Job: carry 10 A from a fuse's spring grip to the 4.0 mm pin of a mating solar connector, through a slim plastic nose.

All positions are from the face under the grip, positive toward the pin.
- Grip: 0.4 mm thick, hole 2.6 mm, on the minus side, to be fixed permanently.
- Fuse end: at -2.0 mm when centred; it wants 0.5 to 1.25 mm before a stop.
- Nose: hole 4.15 mm from 0.2 mm, where the plastic stops the grip, up to a ledge at 23.2 mm, then 5.75 mm across or more up to 37.0 mm. The contact enters from the far end.
- Pin: its tip reaches back to 28.5 mm.
- A separate spring band makes the contact. It is 4.8 mm across and 10.4 mm long, needs a round seat, and must not come out with the pin.

The pin drags with about 7 N. Temperatures reach 100 °C. Plan for 300,000 pieces a year.

The band supplies the spring, so the socket itself can be soft copper, chosen for conduction. It is cold headed from wire: a head is upset and extruded back into a cup, then the piece is silver plated.

The cup is 5.6 mm outside and 4.8 mm inside. Its 0.4 mm wall still gives 6.5 mm² of copper. It starts on the ledge at 23.2 mm and ends at 35.7 mm. From floor to lip there is 10.6 mm for the 10.4 mm band.

Once the band is in, the rim is rolled inward to 4.2 mm. That passes the 4.0 mm pin but keeps the band from following it out.

Behind the cup, a 4 mm shank fills the narrow hole. The 2.5 mm tail is riveted over the grip into a head 4 mm across and 0.8 mm high. This leaves the fuse 0.8 mm of end room.

CAD program (CadQuery, mm):

```python
"""Socket contact. With its lip rolled in over the band and its tail upset; or as headed, with a lead-in for the band."""

import cadquery as cq

EDGE = 0.3  # rounded edges and lead-ins
BODY_L = 12
CHAMBER_AT = 4.3
NOSE_L = 22.5
END_PLAY = 0.2  # the rivet clamps metal only
GRIP_AT = CHAMBER_AT + END_PLAY
TAIL_D, HEAD_D, HEAD_H = 2.5, 4, 0.8
SHANK_D = 4
FLANGE_D = 5.6
FLANGE_L = 1.5
FLANGE_R = 0.2
SOCKET_RECESS, SOCKET_DEPTH = 3.3, 11
SOCKET_L = GRIP_AT + BODY_L + NOSE_L - SOCKET_RECESS
BAND_D, BAND_AT = 4.8, SOCKET_L - SOCKET_DEPTH  # the socket's bore and its floor
SOCKET_SEAT = BAND_AT - FLANGE_L
LIP_D, LIP_L = 4.2, 0.4
LIP_UNROLLED = round(LIP_L * (FLANGE_D**2 - LIP_D**2) / (FLANGE_D**2 - BAND_D**2), 1)
GRIP_T = 0.4
TAIL_L = GRIP_T + HEAD_H * (HEAD_D / TAIL_D) ** 2  # before it is upset


def half_section(rows):
    """What a round feature is revolved from: rows of (x, diameter)."""
    points = [(rows[0][0], 0), *[(x, d / 2) for x, d in rows if d], (rows[-1][0], 0)]
    return cq.Workplane("XY").polyline(points).close()


def contact(seat, front, riveted):
    """Tail (upset over the grip, or still straight), shank and flange, and then the rows of front."""
    head = [(-GRIP_T - HEAD_H, HEAD_D), (-GRIP_T, HEAD_D), (-GRIP_T, TAIL_D)]
    rows = [*(head if riveted else [(-TAIL_L, TAIL_D)]), (0, TAIL_D), (0, SHANK_D),
            (seat, SHANK_D), (seat, FLANGE_D), *front]
    return (
        half_section(rows)
        .revolve(360, (0, 0, 0), (1, 0, 0))
        .edges(cq.selectors.BoxSelector((seat - EDGE, -FLANGE_D, -FLANGE_D), (seat + EDGE, FLANGE_D, FLANGE_D)))
        .fillet(FLANGE_R)
    )


riveted = True

lip = SOCKET_L - LIP_L
rim = [(lip, LIP_D), (SOCKET_L, LIP_D)] if riveted else [(lip + LIP_UNROLLED, BAND_D + EDGE)]
socket = contact(SOCKET_SEAT, [(rim[-1][0], FLANGE_D)], riveted)
if riveted:
    socket = socket.edges(">X").fillet(LIP_L)
bore = half_section([(BAND_AT - EDGE, 0), (BAND_AT, BAND_D), (lip, BAND_D), *rim]).revolve(360, (0, 0, 0), (1, 0, 0))

result = socket.cut(bore)
```
